Needed: a foot that holds a stainless suction chamber down on a frame sill, so that a fitter can take the chamber off from above.

The chamber is 40 mm wide and 166 long with its end caps. The sill below is 40 mm wide too and runs the same way. Its two M8 threads lie on the middle line, 30 mm in front of the chamber and 20 mm behind it. Washers are 16 mm across. A valve on the chamber has an actuator that juts out over the rear thread, 123 mm above the sill. The chamber's underside has to be 4 mm above the sill, for the blower's hose to line up.

A hose on top, 24 mm behind the chamber's front end, may get a 100 N tug upward. The place is damp and dusty. Quantity: 200 a year.

The hose's height fixes the thickness at 4 mm, so I only have to check that it is enough. The two screws are 216 mm apart, and the one in front takes about 75 N of the tug. Over the 30 mm to the chamber that makes 2.25 N m. A 40 × 4 strip has 107 mm³, so it sees 21 MPa.

It is a flat strip, 252 mm long, as wide as the sill and the chamber, with 9 mm holes 18 mm from each end and the corners rounded to 10 mm. Both screws stand clear of the chamber, so a key reaches them from above. At the rear one it has to be a bent key with its short leg down, which needs less than 40 mm: the screw's head ends 13.6 mm above the sill, and the actuator leaves 109 mm over it.

It is made of 304 like the chamber, to weld to it and stay unpainted. Cut by laser and tumbled, with no bends.

The model, in CadQuery:

```python
"""Manifold strap. The origin is the middle of its front end, on the sill; y runs back, and the chamber begins at y = 48.
STRAP_Y and STRAP_BOLT_YS count from the machine's front."""

import cadquery as cq

CLEAR = {3: 3.4, 4: 4.5, 5: 5.5, 6: 6.6, 8: 9, 12: 13}  # clearance holes
TUBE = 40
STRAP_T = 4
STRAP_Y, STRAP_LENGTH, STRAP_BOLT_YS = 64, 252, (82, 298)

strap = (
    cq.Workplane("XY")
    .box(TUBE, STRAP_LENGTH, STRAP_T, centered=(True, False, False))
    .edges("|Z")
    .fillet(10)
)
holes = (
    cq.Workplane("XY")
    .pushPoints([(0, y - STRAP_Y) for y in STRAP_BOLT_YS])
    .circle(CLEAR[8] / 2)
    .extrude(STRAP_T)
)

result = strap.cut(holes)
```
